At the tail of a quadcopter one piece must hold the antennas and the receiver; 200 a year. Datum: x forward from the craft's middle, y left, z up from the floor, in mm.

Two 6 mm posts stand at (-12.5, ±16.3) between plates at z = 10 and z = 42, narrowed between z = 17.5 and 34.5, to 4.5 mm from z = 19 to 33. The piece slides over them and is nipped by the plates, without screws.

The video antenna has a head 14 across and 13 long, then a thin stem. Its end face is centred at (-47, 0, 38.5), pointing back and 24° up. A receiver antenna with a 1.9 stem stands upright at (-21.2, -15.4), its lead already plugged. The receiver, 11 by 18, is taped on facing forward at z = 35.5.

A 10 mm capacitor passes along x at y = 0, z = 15.95. A 2.5 mm tie from z = 35.8 up holds two battery leads to the left post, and another grips the right post from z = 23.3 up. The pilot's pull on the plug ends here.

Everything hangs on the two posts, so I start with sleeves round them, bored 6.4 mm. Three thin ribs at each end bite 0.04 mm and take up the play. The sleeves stand 0.05 mm proud of the posts at top and bottom, and so the plates nip them. They are open from z = 22 to 29, where the right post's tie reaches the metal. A slot cut round the outside of the left sleeve lets the battery leads' tie pass, and their pull goes through the sleeve into the post.

A wall 4.4 mm thick joins the sleeves and gives the receiver a flat face. An arch through it clears the capacitor by 0.5 mm.

The video antenna sits in a cup with 2 mm walls, its head 5 mm out, and its lead runs forward through a 6 mm bore. The upright antenna's holder has a 1.4 mm slit, so the lead goes in sideways and its plug need not pass the bore. Both sides have such a holder.

It is one PETG print, made upright; the tilted cup, the upper sleeves and the upright antenna's holders need supports.

The model, in build123d:

```python
"""Antenna mount."""

import math
from build123d import *

ARM_Z, ARM_T, PLATE_T, BAY_H = 4, 4, 2, 32
ARM_TOP = ARM_Z + ARM_T
DECK_TOP = ARM_TOP + PLATE_T
ROOF_Z = DECK_TOP + BAY_H
NUT_H = 1.5
PROUD = 0.05  # the sleeves stand so far proud of the posts at each end, so that the plates clamp them
PRINT_PLAY = 0.2
AERIAL_STEM = 1.9
REAR_POST = (-12.5, 16.3)
POST_D = 6
POST_END = 7.5
SLEEVES = [(10.2, DECK_TOP - PROUD, 16.5), (9.4, 16.5, 22), (8.6, 29, ROOF_Z + PROUD)]  # diameter, from z, to z
RIBS, RIB_R, RIB_BITE, RIB_LEAD = 3, 0.6, 0.04, 1  # crush ribs in the sleeves
WALL_X, WALL_T, WALL_W = -19.9, 4.4, 30
WHIP, WHIP_HOLDER, WHIP_Z, WHIP_BORE = (-21.2, 15.4), 4.8, (27, 41), AERIAL_STEM + 2 * PRINT_PLAY
WHIP_SLIT = 1.4  # the lead goes in sideways, so that its plug need not pass the bore
HEAD_TOP, HEAD_RISE, HEAD_D, HEAD_L, HEAD_PROUD = (-47, 38.5), 24, 14, 13, 5
CUP_D, CUP_L, CUP_CONE, TUBE_D, TUBE_BORE, TUBE_L = 18.4, 9, 7, 10, 6, 32
BOARD_T = 1.6
GROMMET_SHORT = 2.5
ESC_Z = DECK_TOP + NUT_H + GROMMET_SHORT
BATTERY_LEAD_D = 3.2
TIE_W = 2.5
TIE_T = 1
LEAD_TIE_Z, TIED_PAIR = 35.8, [(5.95, 107), (5.95, 75)]  # the red and the black battery lead: distance and bearing from the left post
CAPACITOR_D = 10
CAPACITOR_Z = ESC_Z + BOARD_T + 0.35
LOW = (Align.CENTER, Align.CENTER, Align.MIN)


def polar(r, angle, about=(0, 0)):
    return about[0] + r * math.cos(math.radians(angle)), about[1] + r * math.sin(math.radians(angle))


def pair(point):
    return [(point[0], -point[1]), point]


def belt(circles, more=0.0):
    """The face inside a belt round circles (x, y, radius), which are listed anticlockwise."""
    normals = [math.degrees(math.atan2(y1 - y0, x1 - x0) - math.acos((r0 - r1) / math.hypot(x1 - x0, y1 - y0))) for (x0, y0, r0), (x1, y1, r1) in zip(circles, circles[1:] + circles[:1])]
    arcs = [Edge.make_three_point_arc(*[polar(r + more, normals[k - 1] + (normals[k] - normals[k - 1]) % 360 * n / 2, (x, y)) for n in range(3)]) for k, (x, y, r) in enumerate(circles)]
    return Face(Wire([edge for k, arc in enumerate(arcs) for edge in (Edge.make_line(arcs[k - 1] @ 1, arc @ 0), arc)]))


def turned(profile):
    """A body of revolution about z from corners (radius, z)."""
    return Solid.revolve(Face(Wire.make_polygon([(r, 0, z) for r, z in profile])), 360, Axis.Z)


ANTENNA = Location((HEAD_TOP[0], 0, HEAD_TOP[1]), (0, HEAD_RISE - 90, 0))  # the head's top, with z along the antenna
LEAD_BUNDLE = [(0, 0, SLEEVES[-1][0] / 2), *[(*polar(*lead), BATTERY_LEAD_D / 2 + 0.03) for lead in reversed(TIED_PAIR)]]  # about the left post

mouth, floor, foot = -HEAD_PROUD, -HEAD_L, SLEEVES[0][1]
with BuildPart() as part:
    with Locations((WALL_X + WALL_T / 2, 0, foot)):
        Box(WALL_T, WALL_W, ROOF_Z - PRINT_PLAY - foot, align=LOW)
    for d, low, high in SLEEVES:
        with Locations(*[(x, y, low) for x, y in pair(REAR_POST)]):
            add(turned([(0, 0), (d / 2 - 0.8, 0), (d / 2, 0.8), (d / 2, high - low - 0.4), (d / 2 - 0.4, high - low), (0, high - low)]))
    with BuildSketch(Plane.XY.offset(WHIP_Z[0])):
        with Locations(*[(x + 2, y) for x, y in pair(WHIP)]):
            SlotCenterToCenter(4, WHIP_HOLDER)
    extrude(amount=WHIP_Z[1] - WHIP_Z[0])
    with Locations(ANTENNA):
        add(turned([(0, mouth), (CUP_D / 2 - 0.8, mouth), (CUP_D / 2, mouth - 0.8), (CUP_D / 2, mouth - CUP_L),
                    (TUBE_D / 2, mouth - CUP_L - CUP_CONE), (TUBE_D / 2, -TUBE_L), (0, -TUBE_L)]))
        add(turned([(0, 0), (HEAD_D / 2 + PRINT_PLAY, 0), (HEAD_D / 2 + PRINT_PLAY, floor), (TUBE_BORE / 2 + 1, floor), (TUBE_BORE / 2, floor - 1),
                    (TUBE_BORE / 2, -TUBE_L - 6), (0, -TUBE_L - 6)]), mode=Mode.SUBTRACT)
    with BuildSketch(Plane.YZ.offset(WALL_X - 1)):  # arch over the capacitor
        with Locations((0, CAPACITOR_Z - 5)):
            SlotCenterToCenter(10, CAPACITOR_D + 1, rotation=90)
    extrude(amount=WALL_T + 2, mode=Mode.SUBTRACT)
    with Locations(*pair(REAR_POST)):
        Hole(POST_D / 2 + PRINT_PLAY)
    for low, high in ((foot, DECK_TOP + POST_END), (ROOF_Z - POST_END, ROOF_Z)):
        with Locations(*[(x, y, low) for x, y in pair(REAR_POST)]):
            with PolarLocations(POST_D / 2 - RIB_BITE + RIB_R, RIBS):
                add(turned([(0, 0), (RIB_R / 2, 0), (RIB_R, RIB_LEAD), (RIB_R, high - low - RIB_LEAD), (0, high - low - RIB_LEAD / 2)]))
    with BuildSketch(Plane.XY.offset(LEAD_TIE_Z - PRINT_PLAY)):  # way for the battery leads' tie
        with Locations(REAR_POST):
            add(belt(LEAD_BUNDLE, TIE_T + 2 * PRINT_PLAY))
            Circle(LEAD_BUNDLE[0][2], mode=Mode.SUBTRACT)
    extrude(amount=TIE_W + 3 * PRINT_PLAY, mode=Mode.SUBTRACT)
    with BuildSketch(Plane.XY.offset(WHIP_Z[0])):
        with Locations(*pair(WHIP)):
            Circle(WHIP_BORE / 2)
            Rectangle(WHIP_HOLDER, WHIP_SLIT, align=(Align.MAX, Align.CENTER))
    extrude(amount=WHIP_Z[1] - WHIP_Z[0], mode=Mode.SUBTRACT)

result = part.part
```
